Four lenses look out of a drone camera through this front face, which also carries the three smaller cores, 55 g together. On the case's flat front, 84 mm wide and 68 mm high, M2 threads lie at (±37, ±16) from its centre; the lens barrels measure 36 mm at (14, 0), 21 mm at (-20, -12), 9 mm at (-12, 17) and 12 mm at (-26, 13), and each stands 1.6 mm in front of its core's body. The barrels may not stick out, rain must stay outside, and 20,000 are made each year.

A shallow face with four exact openings and screw bosses suits injection moulding. PC-ABS is stiff enough for 55 g of cores.

The bezel is 83 x 67 mm, just inside the case's outline, and 7 mm deep. Its front is 2 mm thick and rounded into the rim with R1. The core bodies are glued against its inner face, so the 1.6 mm barrels end 0.4 mm below the outer one.

Each opening is 0.1 mm larger than its barrel at the back, which centres the lens and leaves little to seal. Toward the front it flares to 1.6 mm over the barrel's size. The narrowest bridge, between the 9 and 12 mm openings, is still 2.5 mm wide at the face.

Bosses 5.6 mm across take the four screws, with heads sunk 2.4 mm. The bezel is screwed down on a bead of sealant, which follows the rim and passes on the inner side of each screw hole. The M2 threads open into the case, so the screws are driven with sealant on their threads too. Rain then gets in neither at the case nor along the screws. Sealant also closes the joint to the body behind the 36 mm barrel, which the case carries.

CAD program (CadQuery, mm):

```python
"""Camera bezel. The camera's face: x to its left, y up, z along the lenses."""

from math import radians, tan
import cadquery as cq

WALL = 2
COVE = WALL / 2  # radius of the mouldings' inside corners
CAMERA_H = 34
BEZEL_T = 7
BEZEL_BOLTS = [(s * 37, t * 16) for t in (1, -1) for s in (1, -1)]
ZOOM, THERMAL, WIDE, LASER = (14, 0, 36), (-20, -12, 21), (-12, 17, 9), (-26, 13, 12)  # x and y on the bezel, window


def slope(angle):
    return tan(radians(angle))


def headings(corners):
    points = [cq.Vector(c[0], c[1]) for c in corners]
    return points, [(b - a).normalized() for a, b in zip(points, points[1:] + points[:1])]


def moved_in(corners, inset):
    """The corners with all edges moved in, or each by its own amount."""
    insets = inset if isinstance(inset, list) else [inset] * len(corners)
    points, ways = headings(corners)
    moved = []
    for i, (_, _, r) in enumerate(corners):
        turn = ways[i - 1].cross(ways[i]).z
        point = points[i] + (ways[i] * insets[i - 1] - ways[i - 1] * insets[i]) * (1 / turn)
        moved.append((point.x, point.y, r - min(insets[i - 1], insets[i])))
    return moved


def outline(corners, inset=0, z=0):
    """A wire from corners (x, y, radius), anticlockwise."""
    corners = moved_in(corners, inset)
    points, ways = headings(corners)
    turns = []
    for i, (_, _, r) in enumerate(corners):
        a, b = ways[i - 1], ways[i]
        run = r * tan(a.getAngle(b) / 2)
        turns.append((points[i] - a * run, points[i] + b * run))
    wire = cq.Workplane("XY", origin=(0, 0, z)).moveTo(turns[-1][1].x, turns[-1][1].y)
    for start, end in turns:
        wire = wire.lineTo(start.x, start.y).tangentArcPoint((end.x, end.y), relative=False)
    return wire.close().val()


def both_sides(half):
    return half + [(-x, *rest) for x, *rest in reversed(half)]


def prism(corners, *levels):
    """A drafted body through levels (height, inset)."""
    return cq.Workplane(obj=cq.Solid.makeLoft([outline(corners, inset, z) for z, inset in levels], True))


def coved(corners, *levels):
    """The room in a moulding: its last level is the floor, which is rounded into the walls."""
    return prism(corners, *levels).faces(">Z").edges().fillet(COVE)


def pegs(spots, d, z0, z1, draft):
    """Round bosses or holes, d across at z0, narrowing down toward z1."""
    h = z0 - z1
    peg = cq.Solid.makeCone(d / 2, d / 2 - h * slope(draft), h, cq.Vector(0, 0, z0), cq.Vector(0, 0, -1))
    return cq.Workplane("XY").pushPoints(spots).eachpoint(lambda loc: peg.moved(loc))


BEZEL = both_sides([(35, 0.5 - CAMERA_H, 6), (41.5, -24, 12), (41.5, 24, 12), (35, CAMERA_H - 0.5, 6)])

result = (
    prism(BEZEL, (0, 0), (3, 0.1), (BEZEL_T, [3, 1.4, 3, 4.5, 3, 1.4, 3, 4.5]))
    .cut(coved(BEZEL, (0, WALL), (2.4, WALL + 0.1), (BEZEL_T - WALL, [4, 2.8, 4, 5, 4, 2.8, 4, 5])))
    .union(pegs(BEZEL_BOLTS, 5.6, BEZEL_T - 1, 0, 1))
    .cut(pegs(BEZEL_BOLTS, 2.4, BEZEL_T, 0, 0.6))
    .cut(pegs(BEZEL_BOLTS, 4.3, BEZEL_T, BEZEL_T - 2.4, 1))
)
for x, y, d in (ZOOM, THERMAL, WIDE, LASER):
    window = (
        cq.Workplane("XZ", origin=(x, y, 0))
        .polyline([(0, BEZEL_T - WALL), (d / 2 + 0.05, BEZEL_T - WALL), (d / 2 + 0.1, BEZEL_T - 0.7), (d / 2 + 0.8, BEZEL_T), (0, BEZEL_T)])
        .close()
        .revolve(360, (0, 0, 0), (0, 1, 0))
    )
    result = result.cut(window)
```
